The lower half of a drone's motor housing closes the space under the motor, grips the arm's tube and cools a speed controller.

Datum: where rotor axis and tube axis cross, x outward, z up.

- Tube: 25 mm, wall 1.5, arriving from -x and ending at x = -25.5, with a 3.2 mm hole underneath at x = -33.
- Upper half: flat joint face at z = 0.3, M3 threads at (-39.5, ±17.5) and (13, ±24.5). Its guard reaches out beyond this part's outer end wall, and is flat underneath as far as x = 31.
- Controller: 43 x 33 mm, centred at x = 0.3, underside at z = -13.6. A soft pad, 30 x 16 mm and 4 mm thick, centred on the rotor axis, should be squeezed by a fifth against this part.
- On some arms a spray nozzle hangs below on two M3 screws, at (-13.5, -12) and (13.5, 12).
- A rubber plug shuts a 10 mm hole in the outer end wall, at y = 0, z = -7.5.

Rotor thrust is 88 N. The rotor's wash blows over the outside; water will get in. Make 12,000 a year.

Heat has to leave through the floor, so the cover is metal, and at this number an A380 die casting. The floor is 2.2 mm thick with its inside at z = -16.8, which squeezes the pad from 4 to 3.2 mm.

To grip the tube, the two halves must not close at the tube end. Small lands on the front ears touch the upper half; elsewhere a gap of 0.6 mm remains, so the rear screws pull the saddle onto the tube. Those rear ears are therefore 10 mm high and 11 wide, while the front ones are 4.8 high. A cast peg reaches 1.5 mm into the tube's hole and stops it from turning.

Two slots of 12 x 3 mm near the ends of the floor let water out. Bosses 2.5 mm high give the nozzle's screws 4.7 mm of thread; every cover has them, so one casting serves all arms. Walls have 3 degrees of draft. The hole for the rubber plug lies across the die's draw, so it needs a slide.

CAD program (CadQuery, mm):

```python
"""Mount cover."""

import cadquery as cq

CLEAR_M3 = 3.4
TUBE_D = 25
MOUNT_GAP = 0.3
COVER_DEPTH = 19
COVER_BEVEL = 4
MOUNT_DRAFT = 3
MOUNT_MOUTH, MOUNT_BAND, MOUNT_BACK, MOUNT_FRONT, MOUNT_HALF, TUBE_END = -50, -29, -26, 27, 21, -25.5
CLAMP_EARS, LAND_EARS = [(-39.5, 17.5), (-39.5, -17.5)], [(13, 24.5), (13, -24.5)]
CLAMP_EAR_W, CLAMP_EAR_H, CLAMP_EAR_BLEND, EAR_R = 11, 10, 1.5, 4.4  # the clamp's ears never seat, and bear the 1.8 kN of a fully tightened M3
MOUNT_WALL = 2.2
COVER_EAR_H = 4.8
PEG_X = -33
GUARD_RIB = 1.8
COVER_GUSSET_Y = 9.5
POD_DRAINS, POD_DRAIN = [(-18, 0), (18, 0)], (12, 3)  # slots at both ends of the cover's floor
NOZZLE_SCREWS, NOZZLE_BOSS_H = [(-13.5, -12), (13.5, 12)], 2.5  # they go in from below
PLUG_Z, PLUG_D = -7.5, 10


def level(z):
    return cq.Workplane("XY", origin=(0, 0, z))


def facing_down(z):
    return cq.Workplane(cq.Plane((0, 0, z), (1, 0, 0), (0, 0, -1)))


def strip(x0, x1, half, radius, height):
    """A drafted block from x0 to x1, centred on the x axis, with rounded corners."""
    profile = cq.Sketch().rect(x1 - x0, 2 * half).vertices().fillet(radius)
    return (
        cq.Workplane("XY", origin=((x0 + x1) / 2, 0, MOUNT_GAP))
        .placeSketch(profile)
        .extrude(height, taper=MOUNT_DRAFT)
    )


def cones(points, z, bottom, top, height):
    """Upright cones that stand on z."""
    cone = cq.Solid.makeCone(bottom, top, height)
    return level(z).pushPoints(points).eachpoint(lambda loc: cone.moved(loc), True)


def mount_room(height, bevel):
    """The saddle for the tube and the room for the speed controller, in one half of a motor mount."""
    room = (
        strip(MOUNT_BACK + MOUNT_WALL, MOUNT_FRONT - MOUNT_WALL, MOUNT_HALF - MOUNT_WALL, 4.5, height - MOUNT_GAP)
        .faces(">Z").edges().chamfer(bevel - 0.6 * MOUNT_WALL)
    )
    saddle = (
        cq.Workplane("XY")
        .polyline([
            (MOUNT_MOUTH - 2, 0), (-5, 0), (-5, TUBE_D / 2 - 2), (TUBE_END + 0.9, TUBE_D / 2 - 2),
            (TUBE_END + 0.1, TUBE_D / 2), (MOUNT_MOUTH - 2, TUBE_D / 2),
        ])
        .close()
        .revolve(360, (0, 0, 0), (1, 0, 0))
    )
    return room.union(saddle)


def mount_half(height, ear, bevel):
    """The outer shape that mount and cover share: a barrel-shaped clamp band with two stout ears, and a box with two more."""
    (clamp_x, clamp_y), (land_x, land_y) = CLAMP_EARS[0], LAND_EARS[0]
    band = (
        cq.Sketch()
        .polygon([
            (MOUNT_MOUTH, 0), (MOUNT_BACK + 3, 0), (MOUNT_BACK + 3, 15.5), (MOUNT_BAND, 15.5),
            (MOUNT_BAND - 2.2, 16.8), (MOUNT_MOUTH + 0.4, 16.8), (MOUNT_MOUTH, 0),
        ])
        .vertices(cq.selectors.NearestToPointSelector((MOUNT_BAND - 2.2, 16.8, 0))).fillet(3)
        .reset()
        .vertices(cq.selectors.NearestToPointSelector((MOUNT_MOUTH + 0.4, 16.8, 0))).fillet(2.3)
        .reset()
    )
    half = (
        cq.Workplane("XY")
        .placeSketch(band)
        .revolve(360, (0, 0, 0), (1, 0, 0))
        .intersect(level(MOUNT_GAP).box(150, 80, 40, centered=(True, True, False)))
    )

    lugs = strip(clamp_x - CLAMP_EAR_W / 2, clamp_x + CLAMP_EAR_W / 2, clamp_y + EAR_R, 4, CLAMP_EAR_H)
    # the seams between the ears and the band
    x0, x1 = clamp_x - CLAMP_EAR_W / 2 - 0.5, clamp_x + CLAMP_EAR_W / 2 + 0.5
    left = cq.selectors.BoxSelector((x0, 13, 0), (x1, 17, CLAMP_EAR_H + 1), boundingbox=True)
    right = cq.selectors.BoxSelector((x0, -17, 0), (x1, -13, CLAMP_EAR_H + 1), boundingbox=True)
    half = half.union(lugs).edges(left + right).fillet(CLAMP_EAR_BLEND)

    box = (
        strip(MOUNT_BACK, MOUNT_FRONT, MOUNT_HALF, 7, height - MOUNT_GAP)
        .faces(">Z").edges().chamfer(bevel)
    )
    ears = strip(land_x - EAR_R, land_x + EAR_R, land_y + EAR_R, EAR_R - 0.2, ear)
    return half.union(box).union(ears)


def cover_casting():
    """Built like the mount, open side down; it is fitted upside down. It bears on the mount at its front ears, so that the rear screws clamp the tube."""
    floor = COVER_DEPTH - MOUNT_WALL
    cover = mount_half(COVER_DEPTH, COVER_EAR_H, COVER_BEVEL)

    # gussets under the guard
    gusset_side = (
        cq.Workplane("XZ")
        .polyline([
            (MOUNT_FRONT - 1.5, MOUNT_GAP), (MOUNT_FRONT + 6, MOUNT_GAP),
            (MOUNT_FRONT + 5.8, 1.5), (MOUNT_FRONT - 1.5, 9),
        ])
        .close()
        .extrude(MOUNT_HALF, both=True)
    )
    gussets = (
        level(MOUNT_GAP)
        .pushPoints([(MOUNT_FRONT + 2, -COVER_GUSSET_Y), (MOUNT_FRONT + 2, COVER_GUSSET_Y)])
        .rect(10, GUARD_RIB + 0.8)
        .extrude(10, taper=MOUNT_DRAFT)
        .intersect(gusset_side)
    )
    cover = cover.union(gussets).cut(mount_room(floor, COVER_BEVEL))

    cover = cover.union(cones(LAND_EARS, -MOUNT_GAP, 3.6, 3.9, 2 * MOUNT_GAP))  # lands
    cover = cover.union(cones([(PEG_X, 0)], TUBE_D / 2 - 1.5, 1.35, 1.55, 2.5))  # peg in the tube
    bosses = [(x, -y) for x, y in NOZZLE_SCREWS]
    cover = cover.union(cones(bosses, floor - NOZZLE_BOSS_H, 3.2, 3.5, NOZZLE_BOSS_H + 0.5))

    for ears, high in ((CLAMP_EARS, CLAMP_EAR_H), (LAND_EARS, COVER_EAR_H)):
        cover = cover.cut(cones(ears, -MOUNT_GAP, CLEAR_M3 / 2 + 0.35, CLEAR_M3 / 2, high + 2 * MOUNT_GAP))

    drains = (
        facing_down(COVER_DEPTH)
        .pushPoints(POD_DRAINS)
        .slot2D(*POD_DRAIN, 90)
        .extrude(MOUNT_WALL, taper=-MOUNT_DRAFT)
    )
    plug = cq.Workplane("YZ", origin=(MOUNT_FRONT, 0, -PLUG_Z)).circle(PLUG_D / 2).extrude(4, both=True)
    return cover.cut(drains).cut(plug)


screws = (
    facing_down(COVER_DEPTH)
    .pushPoints(NOZZLE_SCREWS)
    .circle(1.5)  # M3
    .extrude(MOUNT_WALL + NOZZLE_BOSS_H)
)
result = cover_casting().cut(screws)
```
